Four of these guide the lifting frame of a transport robot on upright posts, and also meet its end stops. Datum: the frame's seat, facing down, with the frame lowered.
- Seat: bore 30, two M5 threads 45 apart
- Post: hard chrome, 19.85 mm
- Post's shoulder, 28 mm across, 37 below the datum; a stop washer, also 28, 53 above it
- Working stroke 50, with 1 mm of overrun at each end
- Side load 240 N when the robot brakes; 2 kN against a stop if the lift overruns
- Some hundred slow lifts a day, in dust
- 1,200 a year

A chromed post wants a softer partner that survives poor greasing, so I turn the bush from phosphor bronze. The bore is 20 mm, which gives 0.15 of play on the post.

The stops are 90 mm apart. Less 52 of travel, that leaves a bush 38 long: 36 below the seat and a 2 mm spigot above it, which centres it in the 30 mm bore. The side load then presses with 240 / (20 × 38) = 0.3 MPa.

Its ends are the stop faces. On the lower one 2 kN spreads over some 210 mm², or 9.5 MPa, so no separate buffer is needed.

The flange is 58 across and 10 thick, with two 5.5 mm holes. The body below stays at 35, so that an 8.5 mm screw head just clears it.

CAD program (build123d, mm):

```python
"""Guide bush."""

import math
from build123d import *

CLEAR = {3: 3.4, 4: 4.5, 5: 5.5, 6: 6.6, 8: 9, 10: 11}  # ISO 273 clearance holes
NUT_D, NUT_FLANGE, NUT_FLANGE_T, NUT_L, NUT_SPIGOT, NUT_SCREWS = 35, 58, 10, 36, (30, 2), 45
GUIDE_D = 20
NUT_OUTSIDE = [(NUT_D, -NUT_L, 0.5), (NUT_D, -NUT_FLANGE_T), (NUT_FLANGE, -NUT_FLANGE_T, 0.5), (NUT_FLANGE, 0), (NUT_SPIGOT[0] - 0.05, 0), (NUT_SPIGOT[0] - 0.05, NUT_SPIGOT[1], 0.5)]
BUSH_INSIDE = [(GUIDE_D, -NUT_L, 0.7), (GUIDE_D, NUT_SPIGOT[1])]


def broken(outline, before, after):
    """An outline's corners as (diameter, z), with its chamfers; before and after are the points that it comes from and goes to."""
    points, out = [before, *outline, after], []
    for a, b, c in zip(points, points[1:], points[2:]):
        for other in (a, c) if len(b) == 3 else ():
            length = math.hypot((other[0] - b[0]) / 2, other[1] - b[1])
            out.append((b[0] + (other[0] - b[0]) * b[2] / length, b[1] + (other[1] - b[1]) * b[2] / length))
        out += [b] * (len(b) == 2)
    return out


def half_section(outline):
    """The sketch that a turned piece is revolved from: a closed outline of (diameter, z)."""
    with BuildSketch(Plane.XZ) as section:
        with BuildLine():
            Polyline([(d / 2, z) for d, z in broken(outline, outline[-1], outline[0])], close=True)
        make_face()
    return section.sketch


inside = BUSH_INSIDE

with BuildPart() as sleeve:
    revolve(half_section(NUT_OUTSIDE + inside[::-1]), Axis.Z)
    with GridLocations(0, NUT_SCREWS, 1, 2):
        Hole(CLEAR[5] / 2)

result = sleeve.part
```
